A dozer's arm turns on a shoulder screw between an inner bracket, which exists, and an outer support, which is to be designed. Origin at the pivot, x rearward, z up, in mm.

- The screw's shoulder is 16 in diameter. Its last 10 mm, under the head, is free for this support.
- The support is held by the outer leg of the actuator's clevis, a 5 mm steel wall spanning x 166 to 198 and z 10 to 86. The support lies on the leg's outer face.
- Three screw heads on the inner bracket, 14 across, at (46, -19), (115, -14) and (188, -5), must be reached by a straight key from outside.
- The moving actuator comes down to z = 36.
- Load: the pivot presses rearward with 3,850 N on this support, while the clevis leg pulls forward with 3,300 N at z = 72.
- Soil, stones and rain.
- 600 a year.

The support is a strut from the pivot to the clevis, so that the screw is held on both sides of the arm. I cut it by laser from 10 mm S355, which fills the free length of the shoulder, and weld it to the clevis leg.

Its lower edge rises from z = -19 at the front to 10 at the rear, just above the three screw heads, so a key passes under it. The upper edge goes from 22 to 34, below the actuator.

Round the pivot the plate is 39 mm high. Less the 16 mm hole, that leaves 233 mm², which 3,850 N loads with 17 MPa. The rear end is 24 mm high. The leg's pull acts 50 mm above its middle; if all of that moment, 165 N m, went into this end, it would see 165,000 / 960 = 172 MPa, half of yield.

The hole is reamed to 16 mm after welding, in line with the bracket's. The front corners are rounded by 12 mm, and the hole is masked for the powder coat.

The model, in CadQuery:

```python
"""Dozer cheek. Runs from the clevis's outer leg to the pivot, whose shoulder thus lies in two plates.
Drawn in the machine's coordinates: the pivot is at x = -530, z = 320, and the middle of the plate's thickness at y = 0."""

import cadquery as cq

CRANK_T = 5
CRANK_GAP = 22
PIVOT_D = 16
PIVOT_L = 50
PIN_GRIP = CRANK_GAP + 2 * CRANK_T
CLEVIS_PIN = 20
DOZER_X = -530
DOZER_Z = 320
BRACKET_T = 8
DOZER_CHEEK_T = PIVOT_L - BRACKET_T - PIN_GRIP
RAM_EYE_X = -352

rear = RAM_EYE_X + CLEVIS_PIN
cheek = (
    cq.Workplane("XZ")
    .polyline([(-552, 301), (rear, 330), (rear, 354), (-552, 342)])
    .close()
    .moveTo(DOZER_X, DOZER_Z)
    .circle(PIVOT_D / 2)
    .extrude(DOZER_CHEEK_T / 2, both=True)
    .edges("|Y")
    .edges("<X")
    .fillet(12)
)

result = cheek
```
